The shaft wanted here turns the disc of a 2-inch butterfly valve through 90° with up to 24 N m, and holds it against 3.2 kN of water load. Heights are from the pipe's centre: 12.7 mm bushing bores lie at -52.5 to -39.8 mm, 40 to 52.7 mm and 141.6 to 157.5 mm, the lowest above a blind floor at -52.5 mm; the disc's 21 mm hub, bored 12.7 mm, spans ±24.7 mm, and the shaft is pushed down through an O-ring and two tight rubber holes. Above the mounting face at 161 mm a drive slot 9.5 mm wide and closed at 194 mm takes two flats that lie in the disc's plane, and other actuators expect 32 mm of shaft there; 3,000 a year, with damp round the shaft.

Damp and a running fit call for stainless steel, and the loads for one that hardens, so the stem is 420 bar, hardened, tempered and ground to 12.66 mm. That leaves 0.04 mm in the bushings.

Half the water load acts 21.7 mm beyond each end of the hub, which bears on the stem at those ends. The section at the pin hole therefore sees 1,600 × 21.7 / 83 mm³ = about 420 MPa, which the hardened steel bears.

The stem is 244.5 mm long. It ends 1 mm above the blind floor and 1 mm below the slot's end, so it never bottoms. The flats are 33 mm long and 9.42 mm apart, with rounded roots where they meet the full diameter. Both ends have 1 mm chamfers, the lower one to pass the rubber.

The disc is held by a 5 mm pin through a 4.98 mm cross hole, 4 mm above centre. The hole is ground with the disc in place. At 24 N m the pin sees 97 MPa in shear. Left sharp, the hole's mouths would cut the O-ring and the upper rubber hole as the stem is pushed down, so both are rounded by 0.3 mm all round, after the hole is ground.

The part in FreeCAD (millimetres):

```python
"""Stem."""

import FreeCAD as App
import Part
from FreeCAD import Vector

PAD_Z = 161
DISC_PIN_D = 5
DISC_PIN_Z = 4
DISC_PIN_SEAT = DISC_PIN_D - 0.02
DISC_PIN_MOUTH_R = 0.3  # rounded after grinding, to pass the O-ring and the upper rubber hole
STEM_D = 12.7
PLAY = 0.04  # off each running shaft
STEM_FOOT, STEM_RISE = 51.5, 32  # below the pipe centre and above the pad
END_CHAMFER = 1
FLATS, FLATS_L, FLATS_PLAY, FLATS_ROOT_R = 9.5, 33, 0.08, 0.762  # 3/8 inch drive, in line with the disc

top = PAD_Z + STEM_RISE
stem = Part.makeCylinder((STEM_D - PLAY) / 2, STEM_FOOT + top, Vector(0, 0, -STEM_FOOT))
stem = stem.makeChamfer(END_CHAMFER, [e for e in stem.Edges if isinstance(e.Curve, Part.Circle)])

flat = Part.makeBox(
    2 * STEM_D,
    STEM_D,
    2 * STEM_RISE,
    Vector(-STEM_D, (FLATS - FLATS_PLAY) / 2, top - FLATS_L),
)
flat = flat.makeFillet(FLATS_ROOT_R, [e for e in flat.Edges if e.BoundBox.XLength > STEM_D])
stem = stem.cut(flat).cut(flat.mirror(Vector(0, 0, 0), Vector(0, 1, 0)))

disc_pin_hole = Part.makeCylinder(
    DISC_PIN_SEAT / 2, 2 * STEM_D, Vector(0, -STEM_D, DISC_PIN_Z), Vector(0, 1, 0)
)
stem = stem.cut(disc_pin_hole)
wall = next(
    f
    for f in stem.Faces
    if isinstance(f.Surface, Part.Cylinder) and abs(f.Surface.Radius - DISC_PIN_SEAT / 2) < 1e-6
)  # the hole's wall
stem = stem.makeFillet(
    DISC_PIN_MOUTH_R, [e for e in wall.Edges if not isinstance(e.Curve, Part.Line)]
)

result = stem
Part.show(result)
```
